A carriage on a floor track tows a drag chain full of cables. This part carries the chain's moving end beside and above the carriage deck. We need 60 a year.

Datum: the deck's top, midway between two M8 threads, 14 deep and 40 mm apart along the travel.
- The chain's end rests on a level face 137 mm above the deck, with its middle 134 mm outward of the datum.
- The chain's end has two M5 clearance holes, 36 mm apart across the chain and 3 mm forward of the datum.
- A cable grip, 88 mm wide, sits behind it on the same face. Its two M5 clearance holes are 76 mm apart, 27 mm behind the datum.
- Load: 100 N down at the chain's middle.
- Inward, the machine's base begins 65 mm from the datum.
- Outward, a fixed cover strip runs along the whole track. Its edge is 42 mm from the datum, 4 to 6 mm above the deck.
- All screws must be reached from above. The shop is dusty, with some oil.

Two level faces 137 mm apart in height, with one beside the other, suggest a Z of sheet. Laser cutting and two bends make it from one blank, with no welding to distort it. I take 5 mm S235, 80 mm wide, zinc plated.

The foot turns inward from the upright and the shelf outward. If the foot lay under the shelf, the shelf would block the driver for the M8 screws. The foot ends 25 mm inward of the screws, well short of the base. The upright's outer face stands 38.5 mm outward of them, so it passes the cover strip with at least 3.5 mm to spare.

At the upright, 100 N on a 98 mm lever gives 9.8 N m. The 80 x 5 section has 333 mm³, so the stress is about 29 MPa.

The four M5 holes in the shelf are tapped straight into the sheet. Five millimetres give six turns of thread, and nobody has to hold nuts underneath. The shelf runs to 10 mm beyond the outermost thread. Both foot holes are 9 mm, plain.

The model, in CadQuery:

```python
"""Chain bracket. The brief's datum lies at x = -280, y = 0, z = 305; outward is -X, forward is +Y and up is +Z."""

import cadquery as cq

CLEAR = {3: 3.4, 4: 4.5, 5: 5.5, 6: 6.6, 8: 9, 10: 11, 12: 13.5, 16: 17.5, 20: 22}


def row(pitch, count):
    return [(k - (count - 1) / 2) * pitch for k in range(count)]


FOOT_T = 15
BEAM_H = 200
PAD_T = 20
PAD_Z = FOOT_T + BEAM_H + PAD_T
BLOCK_H = 45
PLATE_T = 25
DECK_Z = PAD_Z + BLOCK_H + PLATE_T
CHAIN_X = -414
CHAIN_W = 84
CHAIN_H = 50
CHAIN_R = 200
CHAIN_Z = 67
CHAIN_WALL = 8
CHAIN_MOVING_Y = 310
CHAIN_END_SCREW_Y = 42
RELIEF_Y = 72
BRACKET_FOOT_X = -280
BRACKET_TOP = CHAIN_Z + 2 * CHAIN_R - CHAIN_H / 2
BRACKET_Y = CHAIN_MOVING_Y - 45
CHAIN_END_HOLES = [(x, -CHAIN_END_SCREW_Y) for x in row(36, 2)]
RELIEF_SCREWS = [(x, -RELIEF_Y) for x in row(CHAIN_W - CHAIN_WALL, 2)]
BRACKET_T = 5
BRACKET_R = 5  # inside radius
BRACKET_LENGTH = 80  # along Y, centred
WEB_BACK = -316 - BRACKET_T / 2
WEB_FRONT = -316 + BRACKET_T / 2

# the folded sheet: foot, web and top
inside = [(WEB_FRONT, 0, DECK_Z + BRACKET_T), (WEB_BACK, 0, BRACKET_TOP - BRACKET_T)]
outside = [(WEB_BACK, 0, DECK_Z), (WEB_FRONT, 0, BRACKET_TOP)]
bracket = (
    cq.Workplane("XZ")
    .polyline([
        (-255, DECK_Z),
        (WEB_BACK, DECK_Z),
        (WEB_BACK, BRACKET_TOP - BRACKET_T),
        (-462, BRACKET_TOP - BRACKET_T),
        (-462, BRACKET_TOP),
        (WEB_FRONT, BRACKET_TOP),
        (WEB_FRONT, DECK_Z + BRACKET_T),
        (-255, DECK_Z + BRACKET_T),
    ])
    .close()
    .extrude(BRACKET_LENGTH / 2, both=True)
    .edges(cq.selectors.NearestToPointSelector(inside[0]) + cq.selectors.NearestToPointSelector(inside[1]))
    .fillet(BRACKET_R)
    .edges(cq.selectors.NearestToPointSelector(outside[0]) + cq.selectors.NearestToPointSelector(outside[1]))
    .fillet(BRACKET_R + BRACKET_T)
)

# clearance holes for the M8 foot screws
foot_holes = (
    cq.Workplane("XY", origin=(BRACKET_FOOT_X, 0, DECK_Z - 1))
    .pushPoints([(0, y) for y in row(40, 2)])
    .circle(CLEAR[8] / 2)
    .extrude(BRACKET_T + 2)
)

# M5 threads for the chain end and the strain relief
chain_holes = (
    cq.Workplane("XY", origin=(CHAIN_X, CHAIN_MOVING_Y - BRACKET_Y, BRACKET_TOP - BRACKET_T - 1))
    .pushPoints(CHAIN_END_HOLES + RELIEF_SCREWS)
    .circle(5 / 2)
    .extrude(BRACKET_T + 2)
)

result = bracket.cut(foot_holes).cut(chain_holes)
```
